Two hinges join a heavy lid, with a water cannon on it, to the stern of a fire robot. Design the hull's half of a hinge; 120 a year serve left and right.

- Datum: x forward from mid-wheelbase, y from the centre plane, z from the ground.
- Pin: 12 mm, along y, at x −682, z 440.
- It stands on a leaning tail plate whose outer face runs from x −660, z 430 to x −700, z 346.
- The lid's lug begins at y ±196, outboard of this one; leave about 1 mm between them.
- The lid's rear wall swings round the pin through 40°, never nearer than 22 mm to its axis.
- Loads at the pin: 2.5 kN up or down with 0.7 kN rearward, or 1.5 kN sideways when the other hinge takes none.
- Hands come near it; it stays outdoors.

The sideways push is the hard case, so the lug is a 10 mm plate with a long seam. It meets the tail plate from z 372 to 424, over 58 mm. The pin lies 24 mm off that face and 35 mm above the seam's middle. With 1.5 kN the root bends with 1,500 × 24/(58 × 10²/6) = 37 MPa and twists with about 31 MPa, which S235 carries well.

The blank is laser-cut from S235, and the tumbler breaks its edges. The pin's hole is drilled to 12.2 mm, so the pin bears on a straight bore: 2.6 kN over 12 × 10 mm is 22 MPa. At least 8.9 mm of metal stays round it. Bare S235 would rust outdoors, so the lug is painted once it is welded on; the bore, with only 0.2 mm of play, is masked and then greased.

The top front corner has a 12 mm radius. That leaves over 4 mm to the lid's wall as it swings; a sharp corner would pass with less than 1 mm. The plate is flat, so one shape serves both sides.

The model, in build123d:

```python
"""Hull lug. x and z are the robot's; y runs from the plate's middle, which stands at y 190 on the left and -190 on the right."""

from build123d import *

PLATE_T = 4
SHEER_Z = 346
STERN_X = -700
RIM_Z = 434
HATCH_X0 = -660
HINGE_X = -682
HINGE_Z = 440
HINGE_T = 10
CUT = Mode.SUBTRACT
X, Y, Z = Vector(1, 0, 0), Vector(0, 1, 0), Vector(0, 0, 1)


def place(origin, z=Z, x=None):
    """A place whose z axis points along z."""
    z = Vector(z).normalized()
    return Location(Plane(origin, x_dir=x or (X if abs(z.X) < 0.9 else Y) - z * z.dot(X if abs(z.X) < 0.9 else Y), z_dir=z))


def outline(points, plane=Plane.XY):
    """A polygon; a third number rounds that corner."""
    with BuildSketch(plane) as sketch:
        with BuildLine():
            Polyline(*[p[:2] for p in points], close=True)
        make_face()
        for p in points:
            if len(p) > 2:
                fillet(sketch.vertices().sort_by_distance((*p[:2], 0))[0], p[2])
    return sketch.sketch


def rods(d, starts, way, length, mode=Mode.ADD):
    with Locations(*[place(start, way) for start in starts]):
        Cylinder(d / 2, length, align=(Align.CENTER, Align.CENTER, Align.MIN), mode=mode)


def holes(d, starts, way, depth):
    rods(d, starts, way, depth, CUT)


TAIL_LINE = [(HATCH_X0, RIM_Z - PLATE_T), (STERN_X, SHEER_Z)]


def tail_x(z):
    (x0, z0), (x1, z1) = TAIL_LINE
    return x0 + (x1 - x0) * (z - z0) / (z1 - z0)


with BuildPart() as lug:
    low, high = 372, 424
    extrude(outline([(tail_x(high), high), (HINGE_X + 15, HINGE_Z + 15, 12), (HINGE_X - 17, HINGE_Z + 15, 14), (HINGE_X - 17, low + 12), (tail_x(low), low)], Plane.XZ), HINGE_T / 2, both=True)
    holes(12.2, [(HINGE_X, -HINGE_T / 2, HINGE_Z)], Y, HINGE_T)

result = lug.part
```
